The landing skids of a drone are thin carbon tubes, open at both ends. Raw ends fray, fill with soil and catch in grass, so each needs a plug.

- Tube: 12 mm outside, 10 mm inside, horizontal, its axis 11 mm above the ground. The plug is bonded in.
- Foam sleeves are pushed on and off over the tube's end when they wear, so the plug may not stand proud of the tube.
- It must slide over grass and gravel when the aircraft lands with some drift, and take knocks without splitting the tube.
- Outdoors, wet and dry. 240 a year.

A plug that takes knocks should give before the carbon does, so it is nylon, PA6, which is tough and slides well. It is a plain round shape, and 240 a year are quickly turned from rod without a mould.

The stem is 9.8 mm across, which leaves 0.1 mm of glue all round in the 10 mm bore. It is 14 mm long, more than the tube's own diameter, so a sideways knock on the tip is spread along the bore. It still pries at the tube's mouth: 18 mm out on a 14 mm stem, it presses there with at least (18 + 14) / 14 = 2.3 times its own force, and a shorter stem would press harder. Whether the nylon gives before the mouth splits is still to be tried: a plug is bonded into an offcut of the tube and, while the nylon is dry and at its strongest, knocked sideways at the tip, harder each time, until one of the two fails. If it is the tube, the head needs a groove just outside the mouth, deep enough that the plug snaps there first.

The head covers the cut edge. It is 12 mm across, flush with the tube, so a sleeve passes over it. After 5 mm it narrows to a blunt 4 mm end, 18 mm from the tube. The cone parts the grass and leads a new sleeve on, and the blunt end doesn't dig in or hurt a hand.

CAD program (OpenSCAD, mm):

```openscad
// Skid tip, drawn upright: the tube's end is at z = 0, and the head points up.

$fn = 96;

skid_d = 12;
skid_wall = 1;
tip_l = 18;
tip_in = 14;
tip_profile = [
    [2, tip_l],
    [skid_d / 2, 5],
    [skid_d / 2, 0],
    [skid_d / 2 - skid_wall - 0.1, 0],
    [skid_d / 2 - skid_wall - 0.1, -tip_in]
];
profile = concat([[0, tip_l]], tip_profile, [[0, -tip_in]]);

rotate_extrude()
    polygon(profile);
```
